Operators shut a gate valve with this wheel, two hands at up to 250 N each; a neglected stem thread can ask for 65 N m. It sits on a brass hexagon, 36 mm across flats and 15.5 mm high, and is clamped by a nut 46 mm across flats. Taking the hexagon's foot as height zero, a 40 x 60 mm thrust bearing lies 0.4 mm below and presses up with as much as 28 kN. Round it stands a rain lip, 66 mm outside, with its top at -1.4 mm on a boss that ends at -5.4 mm. Pipes alongside leave 320 mm across. The valve lives outdoors down to -40 °C; the yearly number is 3,000.

With 250 N a hand, 65 N m needs hands at least 260 mm apart. The wheel is 280 mm across, which puts them about 272 mm apart on the rim and needs 239 N each.

It is sand cast in ductile iron, which takes knocks better than grey iron, and parted through the rim. Five spokes, 17 x 7.5 mm, join the rim to the hub. At 70 N m each carries about 100 N at the rim, which bends its root at roughly 50 MPa.

The hub is broached to 36.2 mm across flats. From its seat to its top it is 16.5 mm, 1 mm more than the hexagon, so the nut clamps the hub and not the hexagon. A recess 67 mm across and 3.5 mm deep forms a skirt that overlaps the rain lip by 2.1 mm and clears the boss by 1.9 mm.

The model, in build123d:

```python
"""Handwheel, from its parting plane, which lies 5.5 mm above the hexagon's foot."""

import math
from build123d import *

BLEND = 4
WHEEL_D, RIM_H, RIM_T, LEDGE_W, LEDGE_H = 280, 18, 8, 9, 8
HUB_D, HUB_H, HUB_BELOW = 74, 20, 9
HUB_AF, SKIRT_D, SKIRT_H = 36.2, 67, 3.5  # hexagon that drives the stem nut, and the recess over the boss's lip
SPOKES, SPOKE_W, SPOKE_H, SPOKE_AT = 5, 17, 7.5, 183
FLAT_ARC = 64  # degrees over which the rim has no upper lip
UP = (Align.CENTER, Align.CENTER, Align.MIN)


def slope(angle):
    return math.tan(math.radians(angle))


def turned(points, axis=Axis.Z):
    """A solid of revolution from its half section, given as (x, z)."""
    with BuildPart() as solid:
        with BuildSketch(Plane.XZ):
            Polygon(*points, align=None)
        revolve(axis=axis)
    return solid.part


def near(edges, test):
    """The edges whose two ends and middle all pass the test."""
    return [e for e in edges if all(test(*(e @ t)) for t in (0, 0.5, 1))]


def wheel_blank(stock=0):
    """The wheel as cast, with that much stock on both ends of the hub."""
    r, inner, lean = WHEEL_D / 2, WHEEL_D / 2 - RIM_T - LEDGE_W, slope(12)
    with BuildPart() as wheel:
        with BuildSketch(Plane.XZ) as rim:
            Polygon((r, 0), (r - RIM_H / 2 * lean, RIM_H / 2), (r - RIM_T + 1, RIM_H / 2), (r - RIM_T, LEDGE_H / 2), (inner + 1, LEDGE_H / 2), (inner, 0), align=None)
            fillet([v for v in rim.vertices() if v.Y > 0], 1.5)
            mirror(about=Plane.XZ)
        revolve(axis=Axis.Z)
        with BuildSketch(Plane.XY.offset(LEDGE_H / 2 + 0.5)):
            Polygon((0, 0), *[Vector(WHEEL_D, 0).rotate(Axis.Z, SPOKE_AT + a) for a in (0, FLAT_ARC)], align=None)
        extrude(amount=RIM_H / 2, taper=-35, mode=Mode.SUBTRACT)
        add(turned([(0, -HUB_BELOW - stock), (HUB_D / 2 - (HUB_BELOW + stock) * slope(6), -HUB_BELOW - stock), (HUB_D / 2, 0),
                    (HUB_D / 2 - (HUB_H - HUB_BELOW + stock) * slope(6), HUB_H - HUB_BELOW + stock), (0, HUB_H - HUB_BELOW + stock)]))
        with BuildSketch(*[Plane.YZ.rotated((0, 0, SPOKE_AT + k * 360 / SPOKES)) for k in range(SPOKES)]) as spoke:
            Polygon((SPOKE_W / 2, 0), (SPOKE_W / 2 - 3, SPOKE_H / 2), (3 - SPOKE_W / 2, SPOKE_H / 2), (-SPOKE_W / 2, 0), align=None)
            fillet(spoke.vertices().group_by(Axis.Y)[-1], 3)
            mirror(about=Plane.XZ)
        extrude(amount=r - RIM_T + 1)
        roots = near(wheel.edges(), lambda x, y, z: abs(math.hypot(x, y) - HUB_D / 2) < 1 and abs(z) < SPOKE_H / 2 + 0.01)
        fillet([e for e in roots if abs(e.center().Z) > 0.01], BLEND - 1)
    return wheel.part


with BuildPart() as wheel:
    add(wheel_blank())
    with BuildSketch():
        RegularPolygon(HUB_AF / 2, 6, major_radius=False)
    extrude(amount=HUB_H, both=True, mode=Mode.SUBTRACT)
    with Locations((0, 0, -HUB_BELOW)):
        Cylinder(SKIRT_D / 2, SKIRT_H, align=UP, mode=Mode.SUBTRACT)

result = wheel.part
```
